A machine that inspects circuit boards by camera needs a top cover. It goes on last and comes off for service, from above, and must keep daylight out.

Positions: x from the machine's middle, y from its front face, z from the floor.
- Rounded edge covers at both sides: inner edges at x = ±535, where they are highest, at z = 1640.9.
- Two rails under the edges: top faces at z = 1639.5, M4 threads at x = ±516, y = 168, 728 and 1288.
- Front plate: back face at y = 60.
- Rear doors: outer face at y = 1396, top edge at z = 1574.
- A signal light of about 0.4 kg stands at x = -420, y = 1250, on three M4 screws from below on a 22 mm radius, the first toward +y. Its cable needs an M12 gland in the middle.
- Nobody stands on it. Yearly need: 200.

With only a signal light to carry, 1.5 mm DC01 is enough, laser-cut and bent. It is powder coated, black inside so that stray light doesn't reach the cameras.

The sheet lies on the two rails, which puts its top at z = 1641, flush with the covers' inner edges to 0.1 mm. It is 1069 wide, which leaves 0.5 mm at each side to drop it in from above. The sides stay flat, because the rails carry them.

Front and rear edges span the full width unsupported, so each gets a flange. The front one is 22 deep and stands against the front plate. The rear one is 63 deep: it comes down to z = 1578 and closes the back to 4 mm above the doors. Left open, that slit, 4 mm high and 1069 long, lets in daylight, which the cover must keep out. So a black self-adhesive brush strip, 1069 long, is stuck along the inside of the rear flange after coating. Its bristles reach 6 mm below the flange's edge, 2 mm more than the slit is high, so they lie on the top of the doors and give way when these swing. The strip is bought, and the model below shows the sheet alone.

Six M4 screws from above hold it, so none of them has to be reached from inside. The light gets its three holes and a 13 mm one for the gland.

CAD program (CadQuery, mm):

```python
"""Roof."""

import cadquery as cq

DEPTH = 1396
HEIGHT = 1642
PANEL_T = 1.5
CORNER = 64
TOP_SEAM = HEIGHT - CORNER
SURROUND_D = 55
PORTAL_T = 5
FRONT = SURROUND_D + PORTAL_T
SIDE_MID = (FRONT + DEPTH) / 2
COVER_IN = 535
SKIN_DROP = 1
TOWER_AT = (-420, 1250)
ROOF_SCREW_X = 516
ROOF_SCREW_Y = [SIDE_MID + k * 560 for k in (-1, 0, 1)]
CLEAR = {2.5: 2.9, 3: 3.4, 4: 4.5, 5: 5.5, 6: 6.6, 8: 9}
BOTH = (-1, 1)

ROOF_Z = HEIGHT - SKIN_DROP
ROOF_SCREWS = [(s * ROOF_SCREW_X, y) for s in BOTH for y in ROOF_SCREW_Y]


def make_roof():
    """Goes on last, from above."""
    t, z = PANEL_T, ROOF_Z
    x, y0, y1 = COVER_IN - 0.5, FRONT + 2 * t, DEPTH - 2 * t
    bend_z = z - 2 * t
    front_z = bend_z - 19
    return (
        cq.Workplane("YZ")
        .moveTo(FRONT, front_z)
        .lineTo(FRONT, bend_z)
        .tangentArcPoint((y0, z), relative=False)
        .lineTo(y1, z)
        .tangentArcPoint((DEPTH, bend_z), relative=False)
        .lineTo(DEPTH, TOP_SEAM)  # a brush strip stuck inside it shuts the slit above the doors
        .lineTo(DEPTH - t, TOP_SEAM)
        .lineTo(DEPTH - t, bend_z)
        .tangentArcPoint((y1, z - t), relative=False)
        .lineTo(y0, z - t)
        .tangentArcPoint((FRONT + t, bend_z), relative=False)
        .lineTo(FRONT + t, front_z)
        .close()
        .extrude(x, both=True)
        .copyWorkplane(cq.Workplane("XY", origin=(0, 0, z)))
        .pushPoints(ROOF_SCREWS)
        .hole(CLEAR[4])
        .copyWorkplane(cq.Workplane("XY", origin=(*TOWER_AT, z)))
        .polarArray(22, 90, 360, 3)
        .hole(CLEAR[4])
        .copyWorkplane(cq.Workplane("XY", origin=(*TOWER_AT, z)))
        .pushPoints([(0, 0)])
        .hole(13)
    )


result = make_roof()
```
